The lowest moving housing of a robot arm joins a vertical joint to a horizontal one. Sizes in mm from where the two axes cross.

- Vertical joint, entering from below: reducer and motor flanges, 142 across and 15 thick together, seat at z -67.5 with twelve M5 on a 132 circle; motor sleeve 121 across. A fixed foot begins at z -92.5. Lip seal 144 × 3 at the lower end.
- Circuit board above the motor, 104 across, up to z 48.
- Horizontal joint: a hub 134 across enters 16 deep from x 89.5, held by eight radial M6.
- Snap-on cap, 150 across: mouth 142; groove 143.6, z 27 to 31; seam sloping 15° through z 56, rising toward the hub.
- Wires pass from one joint to the other.
- Peak torque 433 N m about either axis.
- Dust and splashes, IP54. 120 a year.

A tee with bores on two crossing axes is mostly air, so milling it from solid would turn most of the block into chips, and 120 a year won't repay a steel die. It is sand-cast in A356, with cores for the hollows, and machined where parts seat.

The barrel is 150 mm across with 5.5 mm cast walls round the motor. An inner ring, 11 mm thick, takes the twelve reducer screws. At 433 N m each carries 433 / 0.066 / 12 = 550 N. The cored way to the branch stops 2 mm above that ring and leaves it whole.

The branch is 146 mm across, which leaves 6 mm round the hub for countersunk heads. Its eight screws share the torque at 810 N each. A 12 mm blend joins branch and barrel. Metal gathers there and at the ring, so the mould needs chills. The machined wall round the seal is 3 mm. It is thinner under the branch, where only 2.3 mm parts the reducer's room from the hub's socket.

The part in FreeCAD (millimetres):

```python
"""Base housing."""

import math

import FreeCAD as App
import Part
from FreeCAD import Vector

SHOULDER_OFFSET = 164
JOINT_GAP = 0.5
SEAM_SLOPE = 15
CAST_WALL = 5.5
MOUTH_WALL = 4
RADIAL_ANGLES, SINK = (36, 72, 108, 144, 216, 252, 288, 324), 0.4  # screws round each spigot
REDUCER_SCREWS = 12
CLEARANCE = {2.5: 2.9, 3: 3.4, 4: 4.5, 5: 5.5, 6: 6.6, 8: 9, 10: 11}
EDGE = {4: 6.5, 5: 7, 6: 8}  # from a socket's mouth to its radial screws

# Size 32 joint cartridge
housing_d = 150
seam = 56  # the cap's seam, from the crossing of the housing's axes
flange_d, flange_t, flange_pcd = 142, 11, 132  # reducer
reducer_screw = 5
sleeve_d, sleeve_t = 121, 4
seat_t = 11
hub_d = 134
radial_screw = 6
seal_d = 144
lip = flange_t + reducer_screw + 4.5  # From the reducer's seat out to the housing's end: flange, screw heads and seal.
spigot = 2 * EDGE[radial_screw]
# Upper flank of the groove that the cap snaps into.
groove = round(seam - housing_d / 2 * math.tan(math.radians(SEAM_SLOPE))) - 5

# A cast housing: the barrel along z, open at z = -end, and a branch along x with a socket in it.
shoulder_end = 74
end = 92
branch_d = 146
branch_l = SHOULDER_OFFSET - shoulder_end - JOINT_GAP
blend = 12
socket_d, socket_l = hub_d, spigot
seat_z = lip + sleeve_t - end
socket_x = branch_l - socket_l

r = housing_d / 2
mouth, top = r - MOUTH_WALL, 2 * r


def along_branch(d, length):
    """A cylinder from the barrel's axis along the branch."""
    cylinder = Part.makeCylinder(d / 2, length)
    cylinder.Placement = App.Placement(Vector(0, 0, 0), App.Rotation(Vector(1, 1, 1), 120))
    return cylinder


def countersunk(d, depth, seat, out):
    """Hole for an ISO 10642 screw whose head's top lies at the seat."""
    hole = Part.makeCylinder(CLEARANCE[d] / 2, depth, seat - out * depth, out)
    head = Part.makeCone(d / 2, 1.12 * d + 1, 0.62 * d + 1, seat - out * (0.62 * d), out)
    return hole.fuse(head)


def tee_skin():
    """Barrel and branch with their blend, longer than the housing at each open end."""
    barrel = Part.makeCylinder(r, 4 * r)
    barrel.Placement = App.Placement(Vector(0, 0, -2 * r), App.Rotation(Vector(0, 0, 1), 180))
    skin = barrel.fuse(along_branch(branch_d, 2 * r))
    # The curve where the branch leaves the barrel
    edges = [e for e in skin.Edges if e.BoundBox.XMin > 0 and e.BoundBox.XMax < 1.5 * r]
    return skin.makeFillet(blend, edges)


def seam_height(x):
    return seam + x * math.tan(math.radians(SEAM_SLOPE))


def tee_limits():
    """A housing's three end faces, seen along y."""
    back, front, low = -housing_d, branch_l, -end
    points = [(back, low), (front, low), (front, seam_height(front)), (back, seam_height(back)), (back, low)]
    face = Part.Face(Part.makePolygon([Vector(x, -2 * r, z) for x, z in points]))
    return face.extrude(Vector(0, 4 * r, 0))


def barrel_room():
    """A half section (radius, z), revolved."""
    seat_top, wall = seat_z + seat_t, r - CAST_WALL
    lower = [(0, -end), (seal_d / 2 + 0.4, -end), (seal_d / 2, 0.4 - end), (seal_d / 2, 3.5 - end),
             (flange_d / 2 + 0.3, 3.5 - end), (flange_d / 2 + 0.3, seat_z), (sleeve_d / 2, seat_z),
             (sleeve_d / 2, seat_top), (wall - 1, seat_top)]
    upper = [(wall, seat_top + 1), (wall, groove - 8), (mouth, groove - 8),
             (mouth, groove - 4), (mouth + 0.8, groove - 4), (mouth + 0.8, groove), (mouth, groove),
             (mouth, top), (0, top), (0, -end)]
    k = math.sqrt(0.5)
    corner = Part.Arc(Vector(wall - 1, 0, seat_top),
                      Vector(wall - 1 + k, 0, seat_top + 1 - k),
                      Vector(wall, 0, seat_top + 1)).toShape()
    edges = Part.makePolygon([Vector(x, 0, z) for x, z in lower]).Edges
    edges += [corner]
    edges += Part.makePolygon([Vector(x, 0, z) for x, z in upper]).Edges
    return Part.Face(Part.Wire(edges)).revolve(Vector(0, 0, 0), Vector(0, 0, 1), 360)


def cable_way():
    """The cored opening from barrel to branch; it leaves the reducer's seat whole"""
    floor = seat_z + seat_t + 2
    below = Part.makeBox(branch_l + 2, socket_d, socket_d, Vector(-1, -socket_d / 2, floor - socket_d))
    return along_branch(socket_d - 8, branch_l).cut(below)


def branch_socket():
    rs = socket_d / 2
    points = [(socket_x, 0), (branch_l, 0), (branch_l, rs + 0.5), (branch_l - 0.5, rs), (socket_x, rs), (socket_x, 0)]
    face = Part.Face(Part.makePolygon([Vector(x, y, 0) for x, y in points]))
    return face.revolve(Vector(0, 0, 0), Vector(1, 0, 0), 360)


def branch_screws():
    screws = []
    for a in RADIAL_ANGLES:
        out = Vector(0, -math.sin(math.radians(a)), math.cos(math.radians(a)))
        seat = Vector(branch_l - EDGE[radial_screw], 0, 0) + out * (branch_d / 2 - SINK)
        screws.append(countersunk(radial_screw, 9, seat, out))
    return screws


housing = tee_skin().common(tee_limits())
# Seal seat, room for the reducer, seat ring, motor room, and the mouth with the cap's groove
housing = housing.cut(barrel_room())
housing = housing.cut(cable_way())
housing = housing.cut(branch_socket())
for screw in branch_screws():
    housing = housing.cut(screw)
for i in range(REDUCER_SCREWS):
    a = math.radians(i * 360 / REDUCER_SCREWS)
    place = Vector(flange_pcd / 2 * math.cos(a), flange_pcd / 2 * math.sin(a), seat_z)
    housing = housing.cut(Part.makeCylinder(reducer_screw / 2, seat_t, place))

result = housing.removeSplitter()
Part.show(result)
```
